The last stage of a diffusion pump blows gas into its exhaust pipe with a small jet of oil vapour. This part makes the jet. It sits on the side of an aluminium chimney, and distances run outward from the chimney's surface.
- Chimney: 34 mm outside, 2.5 mm wall, with a 7 mm hole.
- Exhaust pipe: 10.9 mm bore, in line with the hole, starting at 10 mm.
- The jet needs a throat of 12 to 13 mm² that widens toward the pipe.
- Chimney and part are lifted together through a 52.2 mm bore on the chimney's axis.
- 275 °C, silicone oil vapour at about 1.7 mbar, high vacuum outside.
- 300 a year, permanently fixed.

A 4 mm throat has 12.6 mm². From there the bore widens to 6.5 mm over 7 mm of length, about 10° on each side, so the vapour speeds up toward the pipe.

The tip ends 3 mm short of the pipe. It can't reach in, because the chimney must come straight up. The tip's outer corner lies 24.4 mm from the chimney's axis, and the bore allows 26.1 mm.

I turn it from 6061 aluminium so that it can be welded to the chimney. A 6.9 mm shank, 3 mm long, locates it in the 7 mm hole and reaches through the wall. The 8.5 mm body forms a shoulder that sets the depth and gives the weld an edge. At the mouth 1 mm of wall remains.

The model, in build123d:

```python
"""Ejector. A flared nozzle that ends just short of the foreline, which is its diffuser."""

from build123d import *

UP = (Align.CENTER, Align.CENTER, Align.MIN)
DOWN = (Align.CENTER, Align.CENTER, Align.MAX)
FIT = 0.1
EJECTOR_D, EJECTOR_L, EJECTOR_THROAT, EJECTOR_MOUTH, EJECTOR_HOLE, EJECTOR_SHANK = 8.5, 7, 4, 6.5, 7, 3

with BuildPart() as part:
    Cylinder(EJECTOR_D / 2, EJECTOR_L, align=UP)
    Cylinder((EJECTOR_HOLE - FIT) / 2, EJECTOR_SHANK, align=DOWN)
    Hole(EJECTOR_THROAT / 2)
    Cone(EJECTOR_THROAT / 2, EJECTOR_MOUTH / 2, EJECTOR_L, align=UP, mode=Mode.SUBTRACT)

result = part.part
```
